A wall-smoothing robot has seven small pivots, and one pin should serve them all. Four join the ends of two electric cylinders to 6.35 mm lugs; three carry rope sheaves on bearings with a 10 mm bore and a ring 9 mm wide. Every fork is 33 mm over its cheeks and has 10 mm reamed or 10.04 mm holes. At the sheaves the gap between the cheeks is 19 mm, with the bearing in its middle. A rope that pulls 1,000 N on both sides of a sheave puts 2,000 N across its pin; a cylinder, whose fork has an 8.2 mm slot for the lug, can hold 3,000 N. Fitters must be able to take it out on site, among grit and wet mortar. We need 1,400 a year.

A cylinder that holds its full 3,000 N sets the strength. With the supports taken at the cheeks' middles, a sheave's pin gets 1,000 × 13 − 1,000 × 2.25 = 10,750 N mm, and a cylinder's 1,500 × 10.3 − 1,500 × 1.6 = 13,050 N mm. On a 9.96 mm shank the latter gives 135 MPa, comfortable for C45.

I turn it from bar, with a 15 mm head 3 mm thick that stops it on one side. On the other, a groove 8 mm across and 1.05 mm wide takes a standard E-clip, so it comes out with a screwdriver. At the lowest sheave the side matters: its fork stands in a channel of the mast's moving stage, and on the narrow side the head would be 8.5 mm from the channel's wall, while the pin must draw out 37.7 mm. So there the pin goes in from the other side, where 75 mm are free between fork and wall; with its head it needs 40.7 mm. Its clip sits in the 11.5 mm on the narrow side, where a screwdriver reaches it from the channel's open front. The fork is turned end for end with the pin, so that the chamfered mouth of its bore still leads the pin in. The groove starts 33.2 mm under the head, which leaves 0.2 mm of play over the 33 mm fork and never pinches the cheeks. The shank is 0.04 mm under 10 so that it slides through reamed holes, and a 0.5 mm chamfer leads it in. It is blackened, which adds no thickness that matters to the fit.

CAD program (build123d, mm):

```python
"""Pin. One headed pin for the cylinders' eyes and the sheaves; the head bears at z = 0."""

from build123d import *

ON_BASE = (Align.CENTER, Align.CENTER, Align.MIN)
HANGING = (Align.CENTER, Align.CENTER, Align.MAX)
LEAD_IN = 0.5  # chamfer on shaft ends and bores
PIN_D, PIN_PLAY, PIN_HEAD_D, PIN_HEAD_H, PIN_TAIL = 10, 0.04, 15, 3, 4.5
FORK_W = 33
PIN_GRIP = FORK_W + 0.2
CLIP_GROOVE_D = 8
CLIP_GROOVE_W = 1.05

# In the lowest sheave's fork the head goes on the side with 75 mm free, so that the pin can be drawn
with BuildPart() as pin:
    Cylinder(PIN_HEAD_D / 2, PIN_HEAD_H, align=ON_BASE)
    Cylinder((PIN_D - PIN_PLAY) / 2, PIN_GRIP + PIN_TAIL, align=HANGING)
    ends = pin.edges().group_by(Axis.Z)
    chamfer(ends[0] + ends[-1], LEAD_IN)
    with BuildSketch(Plane.XY.offset(-PIN_GRIP)):
        Circle(PIN_D)
        Circle(CLIP_GROOVE_D / 2, mode=Mode.SUBTRACT)
    extrude(amount=-CLIP_GROOVE_W, mode=Mode.SUBTRACT)

result = pin.part
```
